- Carries a frameless motor's magnet ring on the hollow input of a reducer, in a robot's rotary drive. Two drives per robot, 400 a year.
- Datum: the reducer's input face, z = 0, with the sleeve hanging below it.
- Input: 27 mm outside, 14 mm bore, three M3 threads on a 20.5 mm circle.
- Magnet ring: 26 mm bore, 33.8 mm outside, bonded on, from z = -2.5 to -14.5.
- A magnetic code ring sits on the far end at z = -19. It centres on a 26 mm diameter, 1 mm long, and is held by the same three long screws.
- A fixed 12 mm tube passes through the middle and must not be touched.
- The assembly is lowered through the motor's 35 mm stator bore.
- Torque 0.25 N m, up to 3,333 rpm.

Magnet ring, code ring and reducer must share one axis, so all the locating diameters are on one turned part. A 27 mm cup, 3 mm deep, fits over the reducer's input. A 25.97 mm body takes both rings, and the shoulder under the cup sets the magnet ring's height. The cup's rim is 31 mm across and passes the 35 mm stator bore.

The 14 mm bore continues the reducer's own and clears the fixed tube by 1 mm all round.

Three 3.4 mm holes run the full 19 mm, so the same screws clamp code ring, sleeve and input. They leave only 1.0 mm of wall to the outside, which is one reason for steel. I take 303 because it cuts cleanly and is hardly magnetic, so it doesn't lead the motor's field into the code ring. Torque is no issue: 0.25 N m is about 8 N at each screw.

The model, in FreeCAD:

```python
"""Rotor sleeve. Here z = 0 is the reducer's mounting face, 32.5 mm above its input face, the brief's datum."""

import math
import FreeCAD as App
import Part
from FreeCAD import Vector


def polar(radius, angle, centre=(0, 0)):
    return (centre[0] + radius * math.cos(math.radians(angle)), centre[1] + radius * math.sin(math.radians(angle)))


def ring(diameter, count, start=0, centre=(0, 0)):
    return [polar(diameter / 2, start + 360 * k / count, centre) for k in range(count)]


CLEARANCE = {2: 2.4, 2.5: 2.9, 3: 3.4, 4: 4.5, 5: 5.5, 6: 6.6}
LEAD_IN = 0.3
GEAR_BORE = 14
INPUT_Z = -32.5
INPUT_D = 27
INPUT_BOLTS = ring(20.5, 3)
STACK = 8
ROTOR_BORE = 26
ROTOR_L = 12
STATOR_Z = -45
SLEEVE_END = -51.5
# start, outside, inside: steps (diameter, up to z) from z = start
ROTOR_SLEEVE = (SLEEVE_END, [(ROTOR_BORE - 0.03, STATOR_Z + (STACK + ROTOR_L) / 2), (31, INPUT_Z + 3)],
                [(GEAR_BORE, INPUT_Z), (INPUT_D, INPUT_Z + 3)])


def level(points, z):
    return [Vector(x, y, z) for x, y in points]


def bore(shape, places, diameter, depth):
    holes = [Part.makeCylinder(diameter / 2, depth, place, Vector(0, 0, -1)) for place in places]
    return shape.cut(holes)


def flank(start, steps, way):
    """(radius, z) along the outside (way 1) or the bore (-1), with a lead-in on each corner that stands out."""
    points, low = [], start
    for k, (diameter, high) in enumerate(steps):
        r = diameter / 2
        drop = [way * (diameter - steps[j][0]) / 2 if 0 <= j < len(steps) else 1 for j in (k - 1, k + 1)]
        first, last = [LEAD_IN if d > 2 * LEAD_IN and diameter > 9 * (way < 0) else 0 for d in drop]
        points += [(r - way * first, low), (r, low + first)] if first else [(r, low)]
        points += [(r, high - last), (r - way * last, high)] if last else [(r, high)]
        low = high
    return points


def half_section(start, outside, inside):
    points = [Vector(r, 0, z) for r, z in flank(start, outside, 1) + flank(start, inside, -1)[::-1]]
    return Part.Face(Part.makePolygon(points + [points[0]]))


sleeve = half_section(*ROTOR_SLEEVE).revolve(Vector(0, 0, 0), Vector(0, 0, 1), 360)
sleeve = bore(sleeve, level(INPUT_BOLTS, INPUT_Z), CLEARANCE[3], INPUT_Z - SLEEVE_END)

result = sleeve
Part.show(result)
```
